On top of a crate cart, one part must join a mast and two struts and carry a touch screen, a beacon and an antenna. The datum is midway between the struts' level tops; aft is positive.

- Struts: 25 mm square aluminium tubes, 156 mm to either side, to be welded on from below.
- Mast: a level plate, as high as the struts' tops, with four M5 threads, 38 mm to either side, at -4.5 and 59.5 mm. Its cable opening runs from -15 to 90 mm and is 36 mm wide. Its upper surface ends at 99.5 mm.
- Screen: 210 × 150 mm, 0.9 kg, VESA 75 with M4 screws, plug on its lower edge. It faces forward, tilted 30° back from upright.
- Beacon and antenna: M12 stems, bases up to 50 mm across. Their leads leave the mast's sides at 15 mm.
- Somebody may push the screen's middle with 200 N.
- 20 a year.

One bent sheet can be both the bridge and the screen's back. It is 4 mm 5052: weldable to the struts and able to take the bend.

The bridge is 370 mm wide over the struts and narrows aft to a 140 mm tongue. The tongue is bent up by 60°, so the screen tilts 30° back from upright. The bend starts at 100 mm, just behind the mast's plate.

The push on the screen sets the thickness. 200 N acts about 103 mm from the start of the bend: 21 N m on a 140 × 4 mm section is 55 MPa. A 2 mm sheet would see 220 MPa and stay bent.

The screen's middle is 95 mm up the tongue, so its lower edge clears the bend by 20 mm for the plug. A 20 mm cable hole at 78 mm lies over the mast's opening.

Beacon and antenna take 12.5 mm holes 100 mm to either side, between mast and struts and level with their leads.

The model, in FreeCAD:

```python
"""Head plate. Joins both struts and the mast; its tongue carries the touch panel."""

import math
import FreeCAD as App
import Part
from FreeCAD import Vector

MAST_Y = 372
MAST_KNEE_Z = 1354
MAST_LEAN = 30
HEAD_Z, HEAD_T, HEAD_R, CAP_T = 1560, 4, 5, 6
MAST_ARM = (HEAD_Z - CAP_T - MAST_KNEE_Z) / math.cos(math.radians(MAST_LEAN))
CAP_Y = MAST_Y + MAST_ARM * math.sin(math.radians(MAST_LEAN))
CAP_SCREWS = [(x, y) for x in (-38, 38) for y in (-42, 22)]
STRUT_Y = 450
HEAD_Y0, HEAD_Y1, HEAD_HALF, TONGUE, VESA, PANEL_UP = 420, 550, 185, (140, 150), 75, 95  # VESA 75
PANEL_CABLE_Y = 528
CABLE_HOLE_D = 20
STEM_THREAD = (12, 1)
BEACON_X, MAST_HOLE_Z = 100, 1515
BEACON_Y = MAST_Y + (MAST_HOLE_Z - MAST_KNEE_Z) * math.tan(math.radians(MAST_LEAN))


def grid(size):
    """The four corners of a centred rectangle."""
    return [(sx * size[0] / 2, sy * size[1] / 2) for sx in (-1, 1) for sy in (-1, 1)]


def pierce(piece, points, d, t):
    """Round holes through a sheet that lies on the XY plane."""
    return piece.cut([Part.makeCylinder(d / 2, t, Vector(x, y, 0)) for x, y in points])


def sheet(corners, t):
    """A flat sheet, t thick, through corners (x, y) or (x, y, radius), counter-clockwise."""
    points = [Vector(c[0], c[1], 0) for c in corners]
    piece = Part.Face(Part.makePolygon(points + points[:1])).extrude(Vector(0, 0, t))
    for x, y, radius in (c for c in corners if len(c) > 2):
        middle = Vector(x, y, t / 2)
        piece = piece.makeFillet(radius, [e for e in piece.Edges if e.CenterOfMass.distanceToPoint(middle) < 1e-4])
    return piece


def strip(x0, x1, length, radius):
    """Corners of a flange that starts on a bend, with its two free corners rounded."""
    return [(x0, 0), (x1, 0), (x1, length, radius), (x0, length, radius)]


def fold(y, x0, x1, angle, t, r):
    """An upward bend of inside radius r along the sheet's edge at y."""
    points = [Vector(x0, y, 0), Vector(x1, y, 0), Vector(x1, y, t), Vector(x0, y, t)]
    cut = Part.Face(Part.makePolygon(points + points[:1]))
    return cut.revolve(Vector(0, y, t + r), Vector(1, 0, 0), angle)


y0, y1, half = HEAD_Y0 - STRUT_Y, HEAD_Y1 - STRUT_Y, TONGUE[0] / 2
plate = sheet([(-HEAD_HALF, y0, 15), (HEAD_HALF, y0, 15), (HEAD_HALF, -y0, 15), (half, y1 - 12), (half, y1), (-half, y1), (-half, y1 - 12),
               (-HEAD_HALF, -y0, 15)], HEAD_T)
bend = fold(y1, -half, half, 90 - MAST_LEAN, HEAD_T, HEAD_R)

tongue = sheet(strip(-half, half, TONGUE[1], 10), HEAD_T)
tongue = pierce(tongue, [(x, y + PANEL_UP) for x, y in grid((VESA, VESA))], 4.5, HEAD_T)
lean = App.Rotation(Vector(1, 0, 0), 90 - MAST_LEAN)
tongue = tongue.transformed(App.Placement(Vector(0, y1, 0), lean, Vector(0, 0, HEAD_T + HEAD_R)).toMatrix())

head = plate.multiFuse([bend, tongue]).removeSplitter()
head = pierce(head, [(x, y + CAP_Y - STRUT_Y) for x, y in CAP_SCREWS], 6, HEAD_T)
head = pierce(head, [(0, PANEL_CABLE_Y - STRUT_Y)], CABLE_HOLE_D, HEAD_T)
head = pierce(head, [(x, BEACON_Y - STRUT_Y) for x in (-BEACON_X, BEACON_X)], STEM_THREAD[0] + 0.5, HEAD_T)

result = head
Part.show(result)
```
